A welding positioner's return current leaves its turning gear through carbon brushes, 32 mm across and 40 mm long, each of which needs a guide that also carries its 250 A onward. Measured from the top of the deck plate, the brush track lies 8.5 mm up and the gear beside it 7 mm up; insulating bushes with a 40.2 mm bore reach from 2.5 mm up to 14.5 mm down, and below them come a 6 mm copper link and M40 × 1.5 lock nuts. The brush may wear by 20 mm, its spring needs 42.5 mm behind a new brush, and the pigtail ends in a 37.5 mm disc that an M40 × 1.5 cap presses on from below; 120 guides are needed a year.

One brass tube guides the brush and conducts. C360 turns and threads cleanly from bar.

The bore is 32.2 mm, so the brush slides with 0.2 mm of play. The outside is 40 mm, threaded M40 × 1.5 for the nuts and the cap. Under the thread about 3 mm of wall remain, some 330 mm², so 250 A make only 0.76 A/mm².

A flange 50 mm across and 2.5 mm thick rests on the upper insulator. Its top is 5 mm above the deck, 2 mm clear of the gear and 3.5 mm below the track, so a new brush is guided over 36.5 of its 40 mm. The tube is 79 mm long and ends 74 mm below the deck, which gives the spring its 42.5 mm. The pigtail's disc is clamped on that end face, and the brush comes out there too.

CAD program (build123d, mm):

```python
"""Brush holder, upright as fitted; z = 0 is the flange's underside, 2.5 mm above the top of the deck."""

import math
from build123d import *

BRUSH_D = 32
HOLDER_D, HOLDER_L, HOLDER_FLANGE_D, HOLDER_FLANGE = 40, 79, 50, 2.5


def section(points):
    """Half section of a round piece, from (radius, z) points."""
    with BuildSketch(Plane.XZ) as sketch:
        Polygon(*points, align=None)
    return sketch.sketch


def stepped(z, steps, edge=1, bore=False):
    """(radius, z) points along a row of (diameter, end) steps that starts at z. Outer corners are chamfered by edge."""
    way, r = -1 if bore else 1, steps[0][0] / 2
    points = [(r - way * edge, z), (r, z + edge)]
    for (d, end), (onward, _) in zip(steps, steps[1:]):
        a, b = d / 2, onward / 2
        c = min(edge, abs(b - a))
        corner = [(a, end), (b - way * c, end), (b, end + c)] if way * (b - a) > 0 else [(a, end - c), (a - way * c, end), (b, end)]
        points += corner
    r, end = steps[-1][0] / 2, steps[-1][1]
    points += [(r, end - edge), (r - way * edge, end)]
    return [p for k, p in enumerate(points) if k == 0 or math.dist(p, points[k - 1]) > 1e-6]


def turned(outside, inside=None):
    """Half section between an outside and an inside profile."""
    return section(outside + (inside or [(0, outside[0][1]), (0, outside[-1][1])])[::-1])


HOLDER = stepped(HOLDER_FLANGE - HOLDER_L, [(HOLDER_D, 0), (HOLDER_FLANGE_D, HOLDER_FLANGE)], 0.8), stepped(HOLDER_FLANGE - HOLDER_L, [(BRUSH_D + 0.2, HOLDER_FLANGE)], 0.5, True)

with BuildPart() as holder:
    revolve(turned(*HOLDER), Axis.Z)

result = holder.part
```
